Job: pull a spring plate through a closed drum, as a robot's arm leans forward and back.

Distances are measured back from the axis of the crank pin that pulls the rod.
- A rod end with an M20×1.5 shank holds the pin. Its lock nut bears on the rod at 45 mm; the shank reaches to 78 mm.
- The spring plate seats at 445 mm, on an M16 screw that enters 26 mm.
- A bronze bush guides the rod: bore 30.07 mm, length 40 mm. At the shortest position its face is 70 mm from the pin.
- Pull: up to 5 kN, never a push. Stroke: about 245 mm.
- The rod must be held from turning while the lock nut is tightened.
- The front runs in open factory air.
- One per robot, 1,500 robots a year.

A long, smooth, hard surface is what the bush needs, and ground shafting is sold with it. The rod is therefore 30 mm hardened shaft steel, hard-chromed, and sawn to 445 − 45 = 400 mm. Only its ends are worked.

The chrome is there for the front: in factory air bare steel would rust, and the rust would wear the bush. The 30 mm is measured over the chrome, so the play in the bush stays 0.07 mm. Cutting bares the steel again at the front end and its flats, so these are painted once the lock nut is tight.

A sharp hard edge would score the bronze as the rod is pushed through with so little play, so each end has a 1 mm chamfer at 45°. The edges of the flats pass the bush then too, and are rounded with an oilstone.

The front is tapped M20×1.5, 38 mm deep for 33 mm of shank. The rear is tapped M16, 30 mm deep for 26 mm of screw. Both threads lie in the core, inside the hard skin.

Two flats, 27 mm across, take a spanner at the front. They are 15 mm long and end 60 mm from the pin, so they stop 10 mm short of the bush even at the shortest position and never scrape it.

The weakest section is at the flats, round the M20 thread: 5,000 / 366 mm² = 14 MPa. The rod is only pulled, so it can't buckle.

CAD program (CadQuery, mm):

```python
"""Balancer rod. Its rear end, where the spring plate seats, is at z = 0; z runs toward the crank pin, whose axis lies at z = 445."""

import cadquery as cq

PITCH = {3: 0.5, 4: 0.7, 5: 0.8, 6: 1, 8: 1.25, 10: 1.5, 12: 1.75, 16: 2, 20: 2.5}

ROD = 30                    # hardened shafting, measured over its hard chrome
ROD_LENGTH = 400
ROD_CHAMFER = 1             # at both ends, so that they don't score the bush
ROD_THREAD = (20, 1.5)
ROD_FLATS = (27, 15)        # across flats and length; their edges are rounded with an oilstone


def tap_drill(d, pitch):
    return round(d - pitch + 0.01, 1)


def tapped(z, d, pitch, depth, way):
    """The thread and its tap drill, which runs two pitches deeper, from height z up (way = 1) or down (way = -1)."""
    thread = cq.Workplane("XY", origin=(0, 0, z)).circle(d / 2).extrude(way * depth)
    drill = cq.Workplane("XY", origin=(0, 0, z)).circle(tap_drill(d, pitch) / 2).extrude(way * (depth + 2 * pitch))
    return thread.union(drill)


rod = (
    cq.Workplane("XY")
    .circle(ROD / 2)
    .extrude(ROD_LENGTH)
    .faces("<Z or >Z")
    .edges()
    .chamfer(ROD_CHAMFER)
)

flats = (
    cq.Workplane("XY", origin=(0, 0, ROD_LENGTH))
    .pushPoints([(ROD_FLATS[0] / 2 + 1, 0), (-ROD_FLATS[0] / 2 - 1, 0)])
    .box(2, 50, 2 * ROD_FLATS[1])
)

result = (
    rod.cut(flats)
    .cut(tapped(0, 16, PITCH[16], 30, 1))
    .cut(tapped(ROD_LENGTH, *ROD_THREAD, 38, -1))
)
```
